Design the clear cover over the antenna, sky camera and microphone of a drifting float.

- Datum: underside of the lid, on its axis, z upwards, in mm. The lid is 4 thick, of frosted polycarbonate that absorbs infrared. Its opening is 78.6 across, with a rebate 84.2 across and 2 deep on the underside.
- The cover is fitted from below, before the lid goes on, and nothing supports it from inside.
- A round board, 70 across, lies at z = 1 to 2.6. The camera reaches z = 14.6.
- A silicone sleeve, 5 outside and 15 long, stands on the board on the axis. It must be pressed shut by about 1 mm and lead sound in from outside. A 7 × 7 waterproof membrane is available for the opening.
- Sun, salt water, 0.5 bar from outside.
- Needed: 1,500 a year.

Camera and antenna both look upwards, so the cover is a flat-topped cup of clear, UV-stable polycarbonate, moulded in a polished tool. The same resin as the lid allows a laser weld: the beam passes through the clear flange and heats the absorbing lid.

The flange is 84 across and 2 thick, and its weld land is over 2 wide. Outside pressure pushes the cup inwards, away from the lid: 0.05 MPa on 78 mm is 240 N, or 0.4 MPa on about 600 mm² of weld.

Walls and top are 2.5 thick. The ceiling lies at z = 16.5, 1.9 above the camera, and shortens the sleeve by 1.1 plus the membrane's thickness. A 1.6 mm hole on the axis lets the sound in, with the membrane inside it.

The sides have 1.5° of draft. The gate sits on a small flat of the flange, so its stub stays clear of the rebate.

CAD program (OpenSCAD, mm):

```openscad
// Window. Comes through the top plate from below. Clamped on its whole foot, its flange is laser welded through the clear resin into the plate's rebate, on a land over 2 wide.

$fn = 192;

PLATE_T = 4;
WINDOW_D = 78;
WINDOW_H = 15;
WINDOW_WALL = 2.5;
WINDOW_EDGE_R = 4;
WINDOW_FLANGE_D = 84;
WINDOW_FLANGE_T = 2;
GATE_FLAT = 0.4;
INSIDE_R = 0.3;
SOUND_PORT_D = 1.6;
DRAFT = 1;

SLOPE = tan(DRAFT);
eps = 0.01;

top = PLATE_T + WINDOW_H;
lean = 1.5 * SLOPE;
ceiling = top - WINDOW_WALL;
crown = WINDOW_D / 2 - (top - WINDOW_FLANGE_T) * lean;
outer = WINDOW_D / 2;
inner = WINDOW_D / 2 - WINDOW_WALL;
flange = WINDOW_FLANGE_D / 2;

// The arc of radius r that rounds corner p on the way from a to b
function fillet(a, p, b, r, steps = 24) =
    let (
        u = (a - p) / norm(a - p),
        v = (b - p) / norm(b - p),
        half = acos(u * v) / 2,
        centre = p + (u + v) / norm(u + v) * r / sin(half),
        start = p + u * r / tan(half) - centre,
        turn = (u[1] * v[0] - u[0] * v[1] > 0 ? 1 : -1) * (180 - 2 * half)
    )
    [for (i = [0 : steps])
        let (t = turn * i / steps)
        centre + [start[0] * cos(t) - start[1] * sin(t),
                  start[0] * sin(t) + start[1] * cos(t)]];

// The face that the window is revolved from
module half_section() {
    foot_in = [inner, 0];
    flange_top = [flange - INSIDE_R, WINDOW_FLANGE_T];
    wall_foot = [outer, WINDOW_FLANGE_T];
    wall_top = [crown, top];
    top_mid = [0, top];
    ceiling_mid = [0, ceiling];
    ceiling_edge = [inner - ceiling * lean, ceiling];

    polygon(concat(
        [foot_in,
         [flange, 0],
         [flange - WINDOW_FLANGE_T * SLOPE, WINDOW_FLANGE_T - INSIDE_R],
         flange_top],
        fillet(flange_top, wall_foot, wall_top, INSIDE_R),
        fillet(wall_foot, wall_top, top_mid, WINDOW_EDGE_R),
        [top_mid, ceiling_mid],
        fillet(ceiling_mid, ceiling_edge, foot_in, WINDOW_EDGE_R - WINDOW_WALL)
    ));
}

module window() {
    difference() {
        rotate_extrude() half_section();

        // The microphone's port, shut from inside by a membrane
        translate([0, 0, ceiling - 1])
            cylinder(d = SOUND_PORT_D, h = WINDOW_WALL + 2);

        // A flat on the flange keeps the gate's stub off the rebate.
        translate([flange - GATE_FLAT, -flange, -eps])
            cube([GATE_FLAT + 1, WINDOW_FLANGE_D, WINDOW_FLANGE_T + 2 * eps]);
    }
}

window();
```
